- Gives a machine column a true, threaded seat on a welded floor frame.
- Datum: the column's vertical axis and the top of the sill.
- Sill: a box section 400 mm wide with a 10 mm wall, running under the column and ending 270 mm beyond its axis.
- Cross member: also 400 mm wide, centred on the axis. It meets the sill from one side, with its top flush.
- Column foot: a plate 520 mm across the sill, 540 mm along it and 30 mm thick, with four M24 x 65 screws at 450 x 470 mm.
- The column is 3280 mm tall and carries a lifting jack, so it must stand plumb.
- Load: 100 kN down (a 400 kN platform on four columns).
- Dusty hall, continuous shifts.
- 160 a year.

A 10 mm box wall cannot hold an M24 thread, and a welded frame is not flat enough to stand a tall column on. The pad solves both.

It is cut from S235 plate, welded to the sill and stress-relieved. Then 5 mm is milled off the top and the holes are tapped. Machining comes last because 0.1 mm of error across the 470 mm screw spacing would lean the column's top by 0.7 mm (0.1 x 3280/470).

The finished pad is 40 mm thick. An M24 x 65 screw through the 30 mm foot reaches 35 mm into it, about 1.5 diameters.

Its outline, 520 x 540 mm, matches the column foot, which therefore bears on its whole area. The pad overhangs the sill by 60 mm a side. That puts the threads outside both box sections, 13 mm clear of the sill and 23 mm clear of the cross member, so they can be tapped right through.

The model, in OpenSCAD:

```openscad
// Column pad.

$fn = 96;

column_pad = [520, 540, 40];
column_bolts = [450, 470];
bolt_hole_d = 24;
eps = 0.01;

module grid(du, dv, nu = 2, nv = 2) {
    for (i = [0 : nu - 1], j = [0 : nv - 1])
        translate([(i - (nu - 1) / 2) * du, (j - (nv - 1) / 2) * dv, 0])
            children();
}

// A rectangular plate with through holes
difference() {
    translate([-column_pad[0] / 2, -column_pad[1] / 2, 0])
        cube(column_pad);

    grid(column_bolts[0], column_bolts[1])
        translate([0, 0, -eps])
            cylinder(d = bolt_hole_d, h = column_pad[2] + 2 * eps);
}
```
